We need the piston of a rack-and-pinion door closer. It runs in oil in a 32 mm honed aluminium bore. Positions are from the spindle's axis with the door shut, plus toward the springs.

- The pinion has 11 teeth, module 1.5, shifted 0.5, and is 20.2 mm across. Its axis crosses 8.5 mm from the bore's. Opening drives the piston 34 mm toward plus.
- An end plug's face is at -65. Two springs, 31 and 19 mm outside, bear on the piston at +22 with up to 3,830 N.
- Ports open into the bore on the pinion's side. With the spindle upright, the one at -40.5 lies 11 mm below the bore's axis and the one at -27 level with it, both 1.5 mm wide. Two more at +36, 3 mm wide, lie 14.3 mm above and below the axis. The pressure seal must pass the one at -40.5 after 6 mm of travel and the one at -27 after 19 mm. Once passed, the first stays open to the pressure end and the second stays covered. The ports at +36 are covered after 20 mm.
- Each end needs a check valve (5 mm ball, 8 mm strainer) and a relief valve (4 mm ball, 6 mm seat).

Ports, pinion and springs fix the lengths, so this is one bar with two heads joined by a rack. It is C45, turned, milled and broached, then hardened and ground to 31.97 mm so that the heads seal closely in the bore.

The window runs from -44.6 to +13. After 34 mm of travel its front edge is still about half a millimetre clear of the pinion. The rack's tooth tips lie 1 mm off the bore's axis, which leaves more than 13 mm of metal under the tooth roots, solid but for a relief valve's hole at the spring end.

The pressure head has a groove at -48.3 to -46.1 for a PTFE ring on an O-ring. Just behind it the diameter drops to 31.4 mm, so a port opens as soon as the ring has passed. A 4 mm notch in front keeps the first port open to the pressure end. The spring head's land ends at 17.5 and covers the last two ports at 20 mm.

Stepped holes in both faces hold the valves and open into the window.

The part in FreeCAD (millimetres):

```python
"""Piston. Two ground heads joined by a rack, with a ring on the pressure head

x runs from the spindle's axis toward the springs, y from the bore's axis toward the pinion, and z from the bore's axis up.
"""

import FreeCAD as App
import Part
from FreeCAD import Vector
from math import pi, radians, tan

BORE_Y, SPINDLE_Y = -31.5, -23
VALVE_PAD = 4
GALLERY_Z = 7
SWEEP_Z = -GALLERY_Z - VALVE_PAD
MODULE = 1.5
TEETH = 11
SHIFT = 0.5
PRESSURE = 20
PITCH_R = MODULE * TEETH / 2
PISTON_D, NOSE_D, PISTON_CHAMFER = 31.97, 30, 0.5
PISTON_ENDS, SPRING_LAND, WINDOW = (-62.8, 22), 17.5, (-44.6, 13)
RING_X = (-48.3, -46.1)
RING_GROOVE_D = 27.1
RING_BACK_D, RING_BACK_X = 31.4, WINDOW[0] + 1  # behind the ring the ports are open at once
NOTCH_W, NOTCH_Y, NOTCH_Z = 4, 10.3, SWEEP_Z - 0.7  # keeps the port at -40.5 open to the pressure end
RACK_Y = SPINDLE_Y - PITCH_R - SHIFT * MODULE - BORE_Y
RACK_GAPS = [k * pi * MODULE for k in range(-8, 3)]
CHECKS = [(PISTON_ENDS[0], 1, 8, 0), (PISTON_ENDS[1], -1, 4, 0)]  # face, way in, y, z
RELIEFS = [(PISTON_ENDS[0], 1, 3.5, 8.5), (PISTON_ENDS[1], -1, -6, 0)]
STRAINER_D = 8
STRAINER_L = 1.5
CHECK_CAGE_D = 6.5
CHECK_DEPTH = 5.7
CHECK_BORE = 3.5
RELIEF_SEAT_D = 6
RELIEF_SEAT_L = 3
RELIEF_CAGE_D = 4.5
RELIEF_DEPTH = 12.85
VENT_D = 2.5
VENT_X = WINDOW[1] - 2.5  # the spring head's relief valve lies behind the rack, and vents across into the window
VALVE_HOLES = [*[(valve, [(STRAINER_D, STRAINER_L), (CHECK_CAGE_D, CHECK_DEPTH)]) for valve in CHECKS],
               *[(valve, [(RELIEF_SEAT_D, RELIEF_SEAT_L), (RELIEF_CAGE_D, RELIEF_DEPTH)]) for valve in RELIEFS]]
PASSAGES = [*[((face, y, z), (way, 0, 0), d, abs(WINDOW[way < 0] - face) + 0.5)  # mouth, way in, drill, depth
              for (face, way, y, z), d in zip((*CHECKS, RELIEFS[0]), (CHECK_BORE, CHECK_BORE, VENT_D))],
            ((VENT_X, RACK_Y + MODULE, 0), (0, -1, 0), VENT_D, RACK_Y + MODULE - RELIEFS[1][2])]


def profile(points, z=0):
    """A flat face through the points, at height z."""
    corners = [Vector(x, y, z) for x, y in points]
    return Part.Face(Part.makePolygon(corners + corners[:1]))


def upright(shape):
    """The shape's straight edges along z."""
    return [e for e in shape.Edges if abs(e.tangentAt(e.FirstParameter).z) > 0.999]


def drilled(mouth, way, d, depth):
    """A hole from the mouth along the way in, ending in a 118 degree point."""
    mouth, way = Vector(*mouth), Vector(*way)
    point = d / 2 / tan(radians(59))
    hole = Part.makeCylinder(d / 2, depth, mouth, way)
    return hole.fuse(Part.makeCone(d / 2, 0, point, mouth + way * depth, way))


def rack_window():
    floor = RACK_Y + MODULE
    window = Part.makeBox(WINDOW[1] - WINDOW[0], PISTON_D / 2 + 1, 2 * PISTON_D,
                          Vector(WINDOW[0], floor, -PISTON_D))
    window = window.makeFillet(0.8, upright(window))
    mouth = pi * MODULE / 2 + 2 * MODULE * tan(radians(PRESSURE))
    depth = 2.25 * MODULE
    root = mouth - 2 * depth * tan(radians(PRESSURE))
    gap = profile([(-mouth / 2, floor), (-root / 2, floor - depth), (root / 2, floor - depth), (mouth / 2, floor)],
                  -PISTON_D).extrude(Vector(0, 0, 2 * PISTON_D))
    gap = gap.makeFillet(MODULE / 3, [e for e in upright(gap) if e.CenterOfMass.y < floor - depth / 2])
    return window.multiFuse([gap.translated(Vector(x, 0, 0)) for x in RACK_GAPS]).removeSplitter()


(front, back), nose, land, groove, behind = PISTON_ENDS, NOSE_D / 2, PISTON_D / 2, RING_GROOVE_D / 2, RING_BACK_D / 2
piston = profile([(front, 0), (back, 0), (back, nose), (SPRING_LAND + land - nose, nose), (SPRING_LAND, land),
                  (RING_BACK_X, land), (RING_BACK_X, behind), (RING_X[1], behind), (RING_X[1], groove),
                  (RING_X[0], groove), (RING_X[0], land), (front + PISTON_CHAMFER, land),
                  (front, land - PISTON_CHAMFER)]).revolve(Vector(0, 0, 0), Vector(1, 0, 0), 360)
piston = piston.cut(rack_window())

# the notch runs out into the ring groove
notch = Part.makeBox(RING_X[0] - front + NOTCH_W, land, NOTCH_W,
                     Vector(front - NOTCH_W / 2, NOTCH_Y, NOTCH_Z - NOTCH_W / 2))
piston = piston.cut(notch)

for (face, way, y, z), steps in VALVE_HOLES:
    for d, depth in steps:
        piston = piston.cut(drilled((face, y, z), (way, 0, 0), d, depth))
for mouth, way, d, depth in PASSAGES:
    piston = piston.cut(drilled(mouth, way, d, depth))

result = piston.removeSplitter()
Part.show(result)
```
